Lift-out panels close two openings in the front of a machine cabinet. Two latches pull each panel inward, and something must stop it flush with the cabinet's face. Design that stop.

- Datum: the cabinet's front face and the opening's top edge. The front skin is 2 mm steel.
- The panel is a folded tray. Its top flange is 1.5 mm thick, its upper face lies 1.5 mm below the opening's edge, and its rear edge must come to rest 24 mm behind the front face.
- The openings are 925 and 440 mm wide. One design serves both.
- A drawer leaves 40 mm free above the opening. Its own opening in the skin, 594 mm wide, lies 38 mm above the wide opening and ends 63 mm short of that opening's right end.
- Behind the skin, the frame's top rail runs 98 mm above both openings. Two posts stand beside the wide opening, 1005 mm apart.
- Load: the latches' pull, and a person's push of 200 N at the panel's top.
- Dry workshop, painted with the cabinet.
- 100 a year.

A length of 25 x 25 x 3 mm steel angle does this with two saw cuts. One leg lies level and is welded by its edge to the back of the skin, 2 mm above the opening. The other hangs down behind the panel. With the 2 mm skin, the 25 mm leg puts the hanging leg's front face at 2 + 25 - 3 = 24 mm, exactly where the flange must stop, so nothing needs machining.

The hanging leg reaches 20 mm below the opening's edge, well past the flange. At the narrow opening the stop is 300 mm long, which fits and gives the flange a long rest. At the wide one it is 1005 mm long, sawn to fit between the two posts, and welded to both as well as to the skin.

A 200 N push acts about 6 mm below the middle of the level leg. That is 1200 N mm on 300 x 3² / 6 = 450 mm³, under 3 MPa in the short angle. S235 welds readily to the skin and takes the same paint.

The skin is the weak spot. Over the narrow opening it hangs 98 mm from the top rail: about 20 000 N mm on 300 x 2² / 6 = 200 mm³, or 100 MPa, which holds. Over the wide opening a 300 mm stop would hang only on the 38 mm strip below the drawer. The strip's right end would take 65 N of the push, 250 mm from the stop: at best 65 x 250 / 2 = 8100 N mm on 38 x 2² / 6 = 25 mm³, about 320 MPa, and such sheet yields at 280 or less.

That is why the wide opening's angle runs from post to post. It carries 200 x 1005 / 4 = 50 000 N mm as a beam. For that the steel tables give a 25 x 25 x 3 mm angle 450 mm³, by chance the same figure as the leg's above, so the stress is about 110 MPa, with the skin doing no more than keep the angle from bowing up or down. S235 yields at 235. The same angle in the same place serves both openings, but in two lengths and not as one part: 50 of each a year. The model below builds both lengths and shows the long one.

The model, in FreeCAD:

```python
"""Panel stop, drawn upside down: z = 0 is the level leg's upper face and z points down in the cabinet;
y = 0 is the hanging leg's rear face and y points to the cabinet's front."""

import FreeCAD as App
import Part
from FreeCAD import Vector

PANEL_STOP = (25, 3)
STOP_L = {"wide": 1005, "narrow": 300}  # by opening; the long one is welded to a post at each end


def span(pair):
    return pair[1] - pair[0]


def about(size, middle=0):
    return (middle - size / 2, middle + size / 2)


def block(xs, ys, zs):
    """A box between limits."""
    return Part.makeBox(span(xs), span(ys), span(zs), Vector(xs[0], ys[0], zs[0]))


def panel_stop(length):
    leg, wall = PANEL_STOP
    angle = block(about(length), (0, leg), (0, leg))
    return angle.cut(block(about(length), (wall, leg), (wall, leg)))


stops = {opening: panel_stop(length) for opening, length in STOP_L.items()}

result = stops["wide"]
Part.show(result)
```
